This is the fixed part of a 28 mm outrunner motor for a quadcopter. It carries the stator and the rotor's bearings, and stands on the arm. Heights are from the arm's top.

- Arm: M3 screws come up from below, 9.5 mm from the axis on one line and 8 mm on the other, and reach 3 to 3.5 mm above the arm.
- Stator: bore 9.04 mm, 6 mm high, standing from 6 to 12 mm. Its coils hang down to 4.3 mm, from 6.6 mm radius outwards.
- Bearings: two of size 683 (3 x 7 x 3 mm), one flush with the arm's top, one ending at 12.5 mm. They must keep their running play.
- The rotor, 28 mm across, turns from 5 mm upwards at up to 7,800 rpm. It pulls upwards with 5 N on the lower bearing.
- Three leads must reach the coils from outside, and cooling air must pass.
- 1,200 a year.

Stator and bearings must share one axis, so the part is turned from 6061-T6 bar: a foot with a tube that holds the stator outside and the bearings inside.

The tube is 9 mm outside, with a collar of 11 mm that stops the stator at 6 mm. Its wall round the upper bearing is only 1 mm, and a pressed ring would lose its play. The seats are therefore 7.02 mm, a slip fit for retaining compound. Between them the bore is 6 mm. The shoulder this leaves above the lower bearing takes the 5 N of lift, so the bond need not.

The foot is 28 mm across and 3.5 mm thick, which lets the M3 screws enter by at least 3 mm, tip included, and stays 0.8 mm below the coils. Four round notches, 12 mm across, turn it into a cross. They save mass and let leads and air through. Each leg keeps about 2 mm beside its thread.

The model, in FreeCAD:

```python
"""Motor base. Cross foot with the tube that carries the stator outside and two 683 bearings inside."""

import math

import FreeCAD as App
import Part
from FreeCAD import Vector

DIAGONAL = 45  # the notches lie midway between the screw holes
M3 = 3
MOTOR_HOLES = [(9.5, 0), (0, 8), (-9.5, 0), (0, -8)]  # 16 x 19 motor cross
MOTOR_D = 28
BASE_T, BASE_NOTCH_R, BASE_NOTCH_AT = 3.5, 6, 13.5
SHOULDER_D, TUBE_D, TUBE_TOP, TUBE_BORE = 11, 9, 12.5, 6
BEARING_D = 7
BEARING_W = 3
BEARING_ZS = (0, TUBE_TOP - BEARING_W)
BEARING_SEAT_D = BEARING_D + 0.02  # a slip fit with retaining compound, which leaves the bearing its play
LEAD_IN = 0.3
STATOR_Z = 6


def half_section(points):
    """The half section of a round piece, from (radius, height) corners."""
    corners = [Vector(r, 0, z) for r, z in points]
    return Part.Face(Part.makePolygon(corners + corners[:1]))


seat, lower, upper = BEARING_SEAT_D / 2, BEARING_ZS[0] + BEARING_W, BEARING_ZS[1]
section = half_section([
    (seat + LEAD_IN, 0), (MOTOR_D / 2, 0), (MOTOR_D / 2, BASE_T), (SHOULDER_D / 2, BASE_T), (SHOULDER_D / 2, STATOR_Z), (TUBE_D / 2, STATOR_Z),
    (TUBE_D / 2, TUBE_TOP - LEAD_IN), (TUBE_D / 2 - LEAD_IN, TUBE_TOP), (seat + LEAD_IN, TUBE_TOP), (seat, TUBE_TOP - LEAD_IN),
    (seat, upper), (TUBE_BORE / 2, upper), (TUBE_BORE / 2, lower), (seat, lower), (seat, LEAD_IN)])
base = section.revolve(Vector(0, 0, 0), Vector(0, 0, 1), 360)

holes = []
for i in range(len(MOTOR_HOLES)):
    angle = math.radians(DIAGONAL + i * 360 / len(MOTOR_HOLES))
    at = Vector(BASE_NOTCH_AT * math.cos(angle), BASE_NOTCH_AT * math.sin(angle), 0)
    holes.append(Part.makeCylinder(BASE_NOTCH_R, TUBE_TOP, at))
for x, y in MOTOR_HOLES:
    holes.append(Part.makeCylinder(M3 / 2, TUBE_TOP, Vector(x, y, 0)))

result = base.cut(holes).removeSplitter()
Part.show(result)
```
